- Closes the left end of a drone's foam wing and takes the knocks from door frames and handling.
- Datum: the wing's foremost line, its flat underside, and the plane where the skins end.
- Wing section: 220 mm long, 28 mm high at 60 mm back. The skins are 3 mm thick and hollow behind, but for a balsa wedge that is glued between them from 190 to 207 mm back and runs out to their ends; the nearest rib is 63 mm inboard.
- Two carbon spars stand out 5 mm past the skins: 6 mm across at 25 mm back and 12 mm up; 10 mm across at 88 mm back and 13.5 mm up.
- It is fitted last, by pushing it on along the spars, and never comes off.
- Outdoors, dry. Two a year.

Foam edges dent at the first knock, so the cap is a tougher material, sintered PA12. It is a 5 mm plate with the wing's full outline. It covers the ends of both skins and finishes flush with the spars.

Glue on the skins' cut edges alone would peel, so two lips, 1.6 mm thick, reach 8 mm in between the skins. The lower one runs from 10 to 180 mm back, the upper from 60 to 180 mm; both stop short of the balsa wedge. They also hold the skins to shape, since the next rib is 63 mm away.

Sleeves round the spars, also 8 mm long, pass a knock to the carbon. Their bores are 6.3 and 10.3 mm, with room for epoxy and a bevel at each end, so the cap slides on easily. It is built on its outer face, with lips and sleeves rising from it.

The part in build123d (millimetres):

```python
"""Left wing tip. Closes the wing and takes its knocks. Its lip and sleeves reach in between the skins."""

import math
from build123d import *

BOND = 0.3
LEAD_IN = 0.5
WING_SKIN = 3
TIP, TIP_LIP, TIP_WALL, LIP_FROM, LIP_TO = 5, 8, 1.6, 10, 180
NOSE_SEAM = (0, 7)
UPPER_RUNS = [3, (8, 58), 3, (60, 20), 3, (150, 12), 3, (270, 7), 39, (400, 6.5), 42]  # flats, and the radius and angle of each curve between them
UPPER_START, LOWER_END, LOWER_NOSE = 2, 207, 6
SPARS = {"front": (25, 12, 6, 5), "main": (88, 13.5, 10, 9)}  # x, z, diameter, bore


def way(flat):
    return (flat[1] - flat[0]).normalized()


def inward(flat):
    """Outlines run clockwise: the material lies to the right."""
    return Vector(way(flat).Y, -way(flat).X)


def walked(start, heading, runs):
    """The flats of a line that runs straight and curves to the right by turns."""
    here, flats = Vector(start), []
    for run in runs:
        length, turn = (2 * run[0] * math.sin(math.radians(run[1]) / 2), run[1]) if isinstance(run, tuple) else (run, 0)
        there = here + Vector(length, 0).rotate(Axis.Z, heading - turn / 2)
        flats += [] if turn else [(here, there)]
        here, heading = there, heading - turn
    return flats


def shifted(flats, depth):
    return [(f[0] + inward(f) * depth, f[1] + inward(f) * depth) for f in flats]


def at_x(flat, x):
    return flat[0] + way(flat) * ((x - flat[0].X) / way(flat).X)


def between(flats, start, end):
    """The same flats, begun and ended at these points."""
    first = [(start, flats[0][1]), *flats[1:]]
    return [*first[:-1], (first[-1][0], end)]


def trace(flats, closed=False):
    for flat, following in zip(flats, [*flats[1:], flats[0] if closed else None]):
        Line(*flat)
        if following and (following[0] - flat[1]).length > 0.001:
            TangentArc(flat[1], following[0], tangent=way(flat))


def outline(flats, plane=Plane.XZ, closed=True):
    with BuildSketch(plane) as sketch:
        with BuildLine():
            trace(flats, closed)
            if not closed:
                Line(flats[-1][1], flats[0][0])
        make_face()
    return sketch.sketch


def band(flats, near, far):
    outer, inner = shifted(flats, near), shifted(flats, far)
    with BuildSketch(Plane.XZ) as sketch:
        with BuildLine():
            trace(outer)
            trace(inner)
            Line(outer[0][0], inner[0][0])
            Line(outer[-1][1], inner[-1][1])
        make_face()
    return sketch.sketch


UPPER = walked((0, NOSE_SEAM[1] - UPPER_START), 90, UPPER_RUNS)
UPPER = between(UPPER, Vector(NOSE_SEAM), UPPER[-1][1])
LOWER = walked((LOWER_END, 0), 180, [LOWER_END - LOWER_NOSE, (LOWER_NOSE, 90), NOSE_SEAM[1] - LOWER_NOSE])


def pin(plane, diameter, start, end, at=(0, 0), mode=Mode.ADD):
    with BuildSketch(plane.offset(start)) as sketch:
        with Locations(at):
            Circle(diameter / 2)
    extrude(sketch.sketch, amount=end - start, dir=plane.z_dir, mode=mode)


def turned(profile, plane=Plane.XY, mode=Mode.ADD):
    """A profile of (radius, height), revolved about the plane's z."""
    with BuildSketch(Plane(plane.origin, x_dir=plane.x_dir, z_dir=-plane.y_dir)) as sketch:
        Polygon(*profile, align=None)
    revolve(sketch.sketch, Axis(plane.origin, plane.z_dir), mode=mode)


def bore(plane, diameter, floor, mouth, through=False, play=BOND):
    """A seat for a tube, with its play and a lead-in at each open end."""
    r, lead = (diameter + play) / 2, math.copysign(LEAD_IN, mouth - floor)
    start = [(r + LEAD_IN, floor), (r, floor + lead)] if through else [(r, floor)]
    turned([(0, floor), *start, (r, mouth - lead), (r + LEAD_IN, mouth), (0, mouth)], plane, Mode.SUBTRACT)


def along_y(origin, ear):
    return Plane(origin, x_dir=ear, z_dir=(0, 1, 0))


UP = (0, 0, 1)

section = [(Vector(UPPER[-1][1].X, 0), LOWER[0][1]), *LOWER[1:], *UPPER]
with BuildPart() as tip:
    extrude(outline(section, closed=False), amount=TIP, dir=(0, -1, 0))
    extrude(band(between(LOWER[:1], Vector(LIP_TO, 0), Vector(LIP_FROM, 0)), WING_SKIN, WING_SKIN + TIP_WALL), amount=TIP_LIP, dir=(0, 1, 0))
    extrude(band(between(UPPER[3:], UPPER[3][0], at_x(UPPER[-1], UPPER[-1][0].X + 1)), WING_SKIN, WING_SKIN + TIP_WALL), amount=TIP_LIP, dir=(0, 1, 0))
    for x, z, diameter, _ in SPARS.values():
        sleeve = along_y((x, 0, z), UP)
        pin(sleeve, diameter + 3, 0, TIP_LIP)
        bore(sleeve, diameter, -TIP, TIP_LIP, through=True)

result = tip.part
```
